A wearer's elbow lies close beside the moving crank of a power arm and must be kept off it. Measure from the elbow axis and the middle plane of the arm's beam, with x forward, tipped up 8° from square to the beam's length, and y up at right angles to it: the axle's cap ends 21 mm inward; the crank's bolt sweeps 50° above and below straight back at 63 mm radius and reaches 45 mm inward, with a nut on it, 18 mm across flats, that ends 43 mm inward; and the beam, whose inner face is 6 mm inward, offers two M4 threads 62 mm up, at x = 4 and 21. The elbow leans on the guard with perhaps 100 N through a glued pad and should sit as near the axle as it can; two guards are made a year.

Near the axle the guard can lie close to the arm, but behind it the crank needs depth. A flat sheet would push the elbow out by the full 49 mm everywhere. So I step it: the front lies on the axle's cap at 21 mm, and two 45° bends take the rear 28 mm further in, which clears the crank's bolt by 4 mm. At both ends of the swing the bolt's nut passes the slope between the bends with 2 mm to spare. The bends run straight up and down, parallel to the chord of the crank's swing.

It is 3 mm 5052-H32, laser-cut and bent at 4 mm inside radius, which this alloy takes without cracking. With 100 N at the rear edge, 74 mm behind the first bend, a 142 mm wide section sees 100 × 74 / 213 = 35 MPa.

Two countersunk M4 screws on spacers hold the upper edge, and the cap supports the middle. The corners are rounded to 8 mm, and the sheet is tumbled before painting, because a sleeve rubs on it.

The part in CadQuery (millimetres):

```python
"""Elbow guard."""

from math import radians, tan
import cadquery as cq

CLEAR = {3: 3.4, 4: 4.5, 5: 5.5, 6: 6.6, 8: 9}
SINK = 2.24  # ISO 10642 head over thread

PLATE_T = 10
RAIL_GAP = 14
PIN_CAP_T = 4
ELBOW_GUARD = [(50, 10), (50, 56), (32, 76), (-80, 76), (-80, -32), (-54, -66), (4, -66)]
ELBOW_GUARD_T, ELBOW_GUARD_R, ELBOW_GUARD_BEND, ELBOW_GUARD_STEP, ELBOW_GUARD_BOLTS = 3, 4, -6, 28, [(4, 62), (21, 62)]
ELBOW_GUARD_Z = -RAIL_GAP / 2 - PLATE_T - PIN_CAP_T  # it leans on the elbow pin's cap


def at_edge(point):
    """The edge across the sheet through a point (x, z) of its side."""
    return cq.selectors.NearestToPointSelector((point[0], 0, point[1]))


front, rear, low = max(ELBOW_GUARD)[0], min(ELBOW_GUARD)[0], ELBOW_GUARD_Z - ELBOW_GUARD_STEP
line = [(front, ELBOW_GUARD_Z), (ELBOW_GUARD_BEND, ELBOW_GUARD_Z), (ELBOW_GUARD_BEND - ELBOW_GUARD_STEP, low), (rear, low)]
shift = ELBOW_GUARD_T * tan(radians(45 / 2))  # the sheet is bent by 45 degrees
under = [(x + dx, z - ELBOW_GUARD_T) for (x, z), dx in zip(line, (0, shift, shift, 0))]

outline = (
    cq.Workplane("XY")
    .polyline(ELBOW_GUARD)
    .close()
    .extrude(rear - front)
    .edges("|Z")
    .fillet(8)
)

guard = (
    cq.Workplane("XZ")
    .polyline([*line, *under[::-1]])
    .close()
    .extrude(front - rear, both=True)
    .edges(at_edge(under[1]) + at_edge(line[2]))
    .fillet(ELBOW_GUARD_R)
    .edges(at_edge(line[1]) + at_edge(under[2]))
    .fillet(ELBOW_GUARD_R + ELBOW_GUARD_T)
    .intersect(outline)
)

# bolt holes, sunk from below
result = (
    guard.copyWorkplane(cq.Workplane("YX", origin=(0, 0, ELBOW_GUARD_Z - ELBOW_GUARD_T)))
    .pushPoints([(y, x) for x, y in ELBOW_GUARD_BOLTS])
    .cskHole(CLEAR[4], 4 * SINK, 90)
)
```
